Two air valves ride on a gripper beam, one near each clamp. Each needs a mount that brings it level with its clamp cylinder's ports, so that the hoses stay short.

Measure from the beam's lower face and from the valve's upright centre line. The beam is 88.9 mm square steel tube, and the mount is joined to its side. The valve's middle lies 126 mm below the beam. The valve is 169 mm long, upright, and 77 mm wide over its fittings. Two M4 x 30 screws go through its 22 mm body, 11 mm above and below the middle and 13 mm to the side that faces the mast. That side is the left on one valve and the right on the other.

The valve weighs 0.4 kg; allow 50 N of hose pull. We build ten machines a year, so 20 mounts.

One flat plate can serve both ends of the beam if it has holes for both hands. I tap four M4 holes, 13 mm either side of the centre line, and each valve uses two. That leaves one drawing and no left or right to mix up.

The plate is S235, 100 x 300 x 6.35 mm with 6 mm corners, cut by laser. It overlaps the beam's side by 69 mm for the weld and hangs 231 mm below. It covers the valve and its fittings, with 20 mm to spare under the lower end, so the plate shields them from behind.

Hose pull of 50 N square to the plate bends it with 50 x 126 = 6,300 N·mm where it leaves the beam. The section modulus is 100 x 6.35² ÷ 6 = 672 mm³, which gives 9 N/mm². The 6.35 mm also holds the M4 screws, of which 8 mm comes through the valve.

CAD program (FreeCAD, mm):

```python
"""Valve bracket.

The origin is the middle of the plate's lower edge, on the face that is welded to the beam.
Y runs up, with the beam's lower face at y = 231.1, and z points from the beam to the valve.
VALVE_Z and VALVE_BRACKET_Z are the heights of the valve's middle and of that lower edge over the floor.
"""

import FreeCAD as App
import Part
from FreeCAD import Vector

SIDES = (-1, 1)
T6 = 6.35
VALVE_Z = 1985
VALVE_BRACKET = (100, 300)
VALVE_BRACKET_Z = 1880
VALVE_SCREWS = [(-11, -13), (11, -13)]


def pierce(piece, spots, d):
    """Holes along z, right through the piece."""
    return piece.cut([Part.makeCylinder(d / 2, T6 + 2, Vector(x, y, -1)) for x, y in spots])


width, height = VALVE_BRACKET
part = Part.makeBox(width, height, T6, Vector(-width / 2, 0, 0))
part = part.makeFillet(6, [e for e in part.Edges if e.BoundBox.ZLength > T6 / 2])
part = pierce(part, [(side * y, VALVE_Z - VALVE_BRACKET_Z + x) for x, y in VALVE_SCREWS for side in SIDES], 4)

result = part
Part.show(result)
```
